A toy-sized robot's helmet needs a dark window that hides a blue lamp until it lights. Datum: the helmet's lower edge, in the middle of the plane where its halves part. The window fills a pocket whose floor lies 6.5 mm ahead of that plane, between two arcs: the lower runs from 10.8 mm high at 18 mm out to 4.4 in the middle, the upper from 13.6 to 21.6. The face round it lies 16.9, 15.0 and 11.9 mm ahead at heights of 9, 17 and 22 mm, is flat for 5.3 mm each side, and curves back to a third of that depth about 14 mm out. A groove 11 mm wide runs over the crown from 18.4 mm up; at the pocket's top edge it lies 0.7 mm under the face. The floor has 2.2 mm holes 6.8 mm each side at 13.4 mm height and an 8 mm lamp opening between them; 2 mm screws reach 3.8 mm past it. It must survive falls of a 1.3 kg robot. 20,000 a year.

Falls and a lamp behind call for a tough, translucent plastic: smoked polycarbonate, injection moulded. The colour is in the material, so scratches do not show a lighter base.

The front follows the helmet's face and stands 0.3 mm proud of it, which hides small differences between the two mouldings. Where the crown's groove meets the top edge, the window stands about 1 mm proud. Round the edge there is 0.15 mm of play to the pocket. The shell is 1.4 mm thick and hollow behind, so that light from the 8 mm opening spreads before it reaches the front.

Two bosses, 4.2 mm across, run back to the pocket's floor. Screws come into them from inside the helmet, and the front stays free of fixings. Their 1.7 mm pilots are 7 mm deep, so the 3.8 mm of screw does not touch bottom. The screws alone would be content with 5 mm, but each boss would then be solid beyond its pilot, 4.3 mm across for about 2.5 mm, behind a front of 1.4 mm, and would leave a sink mark where it shows. At 7 mm only about 0.5 mm of that is left, and there is still 1 mm of plastic over the pilots' ends. The bosses' walls are 1.3 mm, still more than the usual 60% of the front's thickness, and can draw faint rings in it; so the mould also gives the front a fine grain, which hides them.

CAD program (CadQuery, mm):

```python
"""Visor."""

import math
import cadquery as cq

PILOT = 1.6
HEAD_ROWS = [(0, 16.9, 2.2, 17.5), (9, 15.8, 1.3, 16.9), (17, 14.5, 0.5, 15), (22, 13.4, 0.3, 11.9), (26.4, 11.9, 0.3, 8), (29, 8.8, 0.3, 4.8)]
CROWN_HALF = 5.3
VISOR_LOW, VISOR_TOP, VISOR_Y, VISOR_EYE = 4.4, 21.6, -6.5, (6.8, 13.4)


def pairs(x, y):
    return [(-x, y), (x, y)]


def head_body(inset=0):
    """The helmet's front half, or what lies inset inside it."""
    sections = []
    for k, (z, half, step, ahead) in enumerate(HEAD_ROWS):
        half, deep = half - inset, inset - ahead
        z += inset * (0, 0, 0, -0.4, -0.7, -1)[k] - 0.5 * (k == 0)
        side = [(half, inset / 2), (half - 0.3, 0.24 * deep), (half - 0.3 - step, 0.32 * deep)]
        facet = (min(CROWN_HALF, 0.45 * half), deep)
        out = abs(deep) * 0.09 / math.sqrt(2)
        bulge = ((side[2][0] + facet[0]) / 2 + out, (side[2][1] + facet[1]) / 2 - out)
        section = (
            cq.Workplane("XY", origin=(0, 0, z))
            .moveTo(*side[0])
            .lineTo(*side[1])
            .lineTo(*side[2])
            .threePointArc(bulge, facet)
            .lineTo(-facet[0], facet[1])
            .threePointArc((-bulge[0], bulge[1]), (-side[2][0], side[2][1]))
            .lineTo(-side[1][0], side[1][1])
            .lineTo(-side[0][0], side[0][1])
            .close()
        )
        sections.append(section.val())
    return cq.Workplane(obj=cq.Solid.makeLoft(sections))


def visor_field(grown=0):
    """The pocket across the face that the visor fills."""
    sections = []
    for y, more in ((VISOR_Y, grown), (-22, grown + 0.3)):
        section = (
            cq.Workplane("XZ", origin=(0, y, 0))
            .moveTo(-18, 10.8 - more)
            .threePointArc((0, VISOR_LOW - more), (18, 10.8 - more))
            .lineTo(18, 13.6 + more)
            .threePointArc((0, VISOR_TOP + more), (-18, 13.6 + more))
            .close()
        )
        sections.append(section.val())
    return cq.Workplane(obj=cq.Solid.makeLoft(sections, True))


def make_visor():
    eyes = cq.Workplane("XZ", origin=(0, VISOR_Y, 0)).pushPoints(pairs(*VISOR_EYE))
    height = VISOR_Y + 18
    boss = cq.Solid.makeCone(4.2 / 2, 4.2 / 2 + height * math.tan(math.radians(0.6)), height)
    bosses = eyes.eachpoint(lambda loc: boss.moved(loc), True)
    pilots = eyes.circle((PILOT + 0.1) / 2).extrude(7)
    return (
        head_body(-0.3)
        .intersect(visor_field(-0.15))
        .cut(head_body(1.1))
        .union(head_body(0.4).intersect(bosses))
        .cut(pilots)  # deeper than the screws need, against sink marks; the front's fine grain hides the bosses' rings
    )


result = make_visor()
```
